Behind a drive motor's rear shield, three soldered phase leads and a sensor magnet need a cover against dust and water; 3,000 a year. Distances count from the shield's face, angles from the mounting side; 180 degrees is the bottom. The shield has a 107 mm pilot ring, 2.5 mm high, and three M4 posts, 12 mm high, on a 92 mm circle at 75, 180 and 285 degrees. Four bolt heads, 6.2 mm high on 9.2 mm washers, stand on a 121 mm circle at 45 degrees and every 90 further. The 20 mm magnet ends at 29 mm. There a 53 mm cap seats, with three M3 screws at 0, 120 and 240 degrees on a 41 mm circle; its sensor board lies at 31.7 mm on two M3 screws at 60 and 180, 37 mm circle. At 0 degrees a gasketed terminal block, 62 mm across and 22 mm along the axis, needs a flat 53 mm from the axis. Centred at 17 mm, it has three 10 mm bosses at 14 mm pitch and M4 screws 53 mm apart. A wheel of 148 mm bore must pass over everything.

So many bosses, wells and seats in a thin shell suit die casting in A380, with the die parting at the rim. All walls draft along the axis, so the channels that clear the bolt heads run the full length.

The cover seats on the three posts alone, through 3 mm floors in its screw wells. Its rim stops 0.3 mm short of the shield, and liquid gasket fills that seam; touching at both places would leave the seat to chance.

The end wall is 2.5 mm thick. Bosses deepen it to 6 mm for the M3 threads, and two stand 2.7 mm outward to carry the board. A 27 mm hole clears the magnet by 3.5 mm.

The terminal flat is milled for its gasket. The round cavity would break through it, so the wall steps inward there and keeps at least 3.5 mm behind the flat, and 2.5 mm between the step and the flat's upper end; the bosses get 10.5 mm holes. A 3 mm drain sits at 167 degrees, beside the lowest post.

The model, in build123d:

```python
"""Rear cover.

z runs along the motor's axis: the shield's face lies at -110, and the cover reaches from there to its end wall at -139.
Angles count from +x, the mounting side, toward +y: clockwise to one who looks at the end wall from outside."""

import functools
import math
from build123d import *

CLEAR = {3: 3.4, 4: 4.5, 5: 5.5, 6: 6.6, 8: 9}  # screw holes
DIE_DRAFT = 1.5
DIE_CORE_DRAFT = 2.5
DIE_STOCK = 0.6  # left on the casting where it is milled
TIE_ANGLES = (45, 135, 225, 315)
SEAM_Z = -110
LUG_W = 13
COVER_D, COVER_END_Z, COVER_DRAFT = 116, -139, 1
COVER_RIM_Z = SEAM_Z - 0.3  # the cover seats on the shield's posts, and liquid gasket fills the seam
COVER_BORE, COVER_WALL, COVER_HOLE_D = 107.5, 2.5, 27
CHANNEL_W, CHANNEL_R = 14, 55.7
DRAIN_D, VENT_Z, VENT_ANGLE = 3, -127, 135
DRAIN_ANGLE = 167
COVER_DRAIN_PCD = 100
COVER_PCD, COVER_SCREW, COVER_ANGLES = 92, 4, (75, 180, 285)
POST_Z = -122
WELL_D, WELL_Z = 8, -125
PILOT_RING_H = 2.5
FLAT_X, FLAT_INSIDE_X, FLAT_W, FLAT_Z = 53, 49.5, 64, -115.5
STUD_PITCH, STUD_Z, STUD_HOLE_D = 14, -127, 10.5
BLOCK_SCREW_Y = 26.5
CAP_PCD = 41
CAP_ANGLES = (0, 120, 240)
SMALL_SCREW, SMALL_THREAD_L, SMALL_BOSS_D = 3, 6, 8
BOARD_Z = -141.7
BOARD_PCD = 37
BOARD_ANGLES = (60, 180)


def polar(d, angles, x=0):
    """Points on a circle of diameter d about (x, 0)."""
    return [(x + d / 2 * math.cos(math.radians(a)), d / 2 * math.sin(math.radians(a))) for a in angles]


def lean(height, draft):
    """What a diameter gains or loses by its draft."""
    return 2 * abs(height) * math.tan(math.radians(draft))


STUDS_Y, BLOCK_SCREWS_Y = (-STUD_PITCH, 0, STUD_PITCH), (-BLOCK_SCREW_Y, BLOCK_SCREW_Y)


def half_section(outline):
    """The half section of a round piece, from its rows."""
    with BuildSketch(mode=Mode.PRIVATE) as section:
        points = [(row[0] / 2, row[1]) for row in outline]
        with BuildLine():
            Polyline(*points, close=True)
        make_face()
        for row, point in zip(outline, points):
            corner = section.vertices().sort_by_distance((*point, 0))[0]
            if len(row) == 3:
                chamfer(corner, row[2])
            elif len(row) == 4:
                fillet(corner, row[3])
    return Plane.XZ * section.sketch


def on_axis(rows):
    """An outline that is closed along the axis."""
    return [(0, rows[0][1]), *rows, (0, rows[-1][1])]


def level(z):
    return Plane.XY.offset(z)


def bore(d, z0, z1, spots=((0, 0),), point=0):
    """Holes from z0 to z1 in the piece that is being built; point: the angle of the drill that leaves its cone at z1."""
    cone = math.copysign(d / 2 / math.tan(math.radians(point / 2)), z1 - z0) if point else 0
    tool = revolve(half_section([(0, z0), (d, z0), (d, z1), (0, z1 + cone)]), Axis.Z, mode=Mode.PRIVATE)
    add([Pos(*spot) * tool for spot in spots], mode=Mode.SUBTRACT)


def cross_hole(d, z, start, length, angle=0):
    """A radial hole in the piece that is being built."""
    with BuildSketch(Plane.YZ.rotated((0, 0, angle)).offset(start), mode=Mode.PRIVATE) as circle:
        with Locations((0, z)):
            Circle(d / 2)
    extrude(circle.sketch, amount=length, mode=Mode.SUBTRACT)


def edges_at(part, z):
    return part.edges().filter_by(lambda e: abs(e.bounding_box().min.Z - z) < 0.01 and abs(e.bounding_box().max.Z - z) < 0.01)


def rear_cover_room():
    """What the core leaves: behind the terminal block's flat the wall steps inward, below the shield's pilot ring."""
    roof, step = COVER_END_Z + COVER_WALL, SEAM_Z - PILOT_RING_H - 0.5
    with BuildPart(mode=Mode.PRIVATE) as room:
        revolve(half_section(on_axis([(COVER_HOLE_D, COVER_END_Z), (COVER_HOLE_D + 0.5, roof), (COVER_BORE - lean(COVER_RIM_Z - COVER_END_Z, DIE_DRAFT), roof, 0, 1.5), (COVER_BORE, COVER_RIM_Z)])), Axis.Z)
        with BuildSketch(Plane.XZ):
            Polygon((FLAT_INSIDE_X - lean(step - roof, DIE_DRAFT) / 2, roof), (COVER_D, roof), (COVER_D, step), (FLAT_INSIDE_X, step), align=None)
        extrude(amount=FLAT_W, both=True, mode=Mode.SUBTRACT)
    return room.part


@functools.cache
def rear_cover_casting():
    """As it leaves the die, which parts at the rim."""
    depth, roof = COVER_RIM_Z - COVER_END_Z, COVER_END_Z + COVER_WALL
    flat, shelf = FLAT_X + DIE_STOCK + lean(depth, COVER_DRAFT) / 2, FLAT_Z - DIE_STOCK
    with BuildPart() as cover:
        revolve(half_section(on_axis([(COVER_D, COVER_RIM_Z), (COVER_D - lean(depth, COVER_DRAFT), COVER_END_Z, 0, 1)])), Axis.Z)
        with BuildSketch(level(COVER_RIM_Z)):  # the terminal block's flat
            RectangleRounded(flat, FLAT_W + lean(depth, COVER_DRAFT), 2, align=(Align.MIN, Align.CENTER))
        extrude(amount=-depth, taper=COVER_DRAFT)
        with BuildSketch(Plane.XZ):
            Polygon((flat - lean(depth, COVER_DRAFT) / 2, COVER_END_Z), (COVER_D, COVER_END_Z), (COVER_D, shelf), (flat - lean(COVER_RIM_Z - shelf, COVER_DRAFT) / 2, shelf), align=None)
        extrude(amount=FLAT_W, both=True, mode=Mode.SUBTRACT)
        add(rear_cover_room(), mode=Mode.SUBTRACT)
        with BuildSketch(level(COVER_END_Z)):  # channels for the tie bolts' heads
            with Locations([Rot(0, 0, a) * Pos(CHANNEL_R - lean(depth, COVER_DRAFT) / 2, 0) for a in TIE_ANGLES]):
                RectangleRounded(LUG_W, CHANNEL_W + 1, 1.5, align=(Align.MIN, Align.CENTER))
        extrude(amount=depth, taper=COVER_DRAFT, mode=Mode.SUBTRACT)
        with BuildSketch(level(COVER_END_Z + 1)):  # screw wells, run into the wall
            with Locations([Rot(0, 0, a) * Pos(COVER_PCD / 2 + 6, 0) for a in COVER_ANGLES]):
                SlotCenterToCenter(12, WELL_D + 6.5)
            Circle(COVER_BORE / 2 + 2, mode=Mode.INTERSECT)
        extrude(amount=POST_Z - COVER_END_Z - 1, taper=DIE_CORE_DRAFT)
        for spot in polar(COVER_PCD, COVER_ANGLES):
            revolve(Pos(*spot) * half_section(on_axis([(WELL_D + lean(WELL_Z - COVER_END_Z, DIE_CORE_DRAFT), COVER_END_Z), (WELL_D, WELL_Z, 0, 0.4)])), Axis((*spot, 0), (0, 0, 1)), mode=Mode.SUBTRACT)
        with BuildSketch(level(roof)):  # bosses for the cap's and the board's screws
            with Locations(polar(CAP_PCD, CAP_ANGLES) + polar(BOARD_PCD, BOARD_ANGLES)):
                Circle(SMALL_BOSS_D / 2 + 0.3)
        extrude(amount=SMALL_THREAD_L - COVER_WALL, taper=5)
        fillet(edges_at(cover, roof).filter_by(lambda e: COVER_HOLE_D / 2 + 1 < e.distance_to((0, 0, roof)) < COVER_PCD / 2 + 4), 0.8)
        with BuildSketch(level(COVER_END_Z)):
            with Locations(polar(BOARD_PCD, BOARD_ANGLES)):
                Circle(SMALL_BOSS_D / 2 - 0.5)
        extrude(amount=BOARD_Z - COVER_END_Z, taper=5)
    return cover.part


with BuildPart() as cover:
    add(rear_cover_casting())
    bore(CLEAR[COVER_SCREW], WELL_Z, POST_Z, polar(COVER_PCD, COVER_ANGLES))
    bore(SMALL_SCREW, BOARD_Z, COVER_END_Z + SMALL_THREAD_L, polar(CAP_PCD, CAP_ANGLES) + polar(BOARD_PCD, BOARD_ANGLES))
    bore(DRAIN_D, COVER_END_Z, COVER_END_Z + 2 * COVER_WALL, polar(COVER_DRAIN_PCD, [DRAIN_ANGLE]))
    cross_hole(DRAIN_D, VENT_Z, COVER_BORE / 2 - 3, 10, VENT_ANGLE)
    with Locations((FLAT_X, 0, FLAT_Z)):
        Box(COVER_D, COVER_D, COVER_D, align=(Align.MIN, Align.CENTER, Align.MAX), mode=Mode.SUBTRACT)
    with BuildSketch(Plane.YZ.offset(FLAT_X)):
        with Locations([(y, STUD_Z) for y in STUDS_Y]):
            Circle(STUD_HOLE_D / 2)
        with Locations([(y, STUD_Z) for y in BLOCK_SCREWS_Y]):
            Circle(COVER_SCREW / 2)
    extrude(amount=-10, mode=Mode.SUBTRACT)

result = cover.part
```
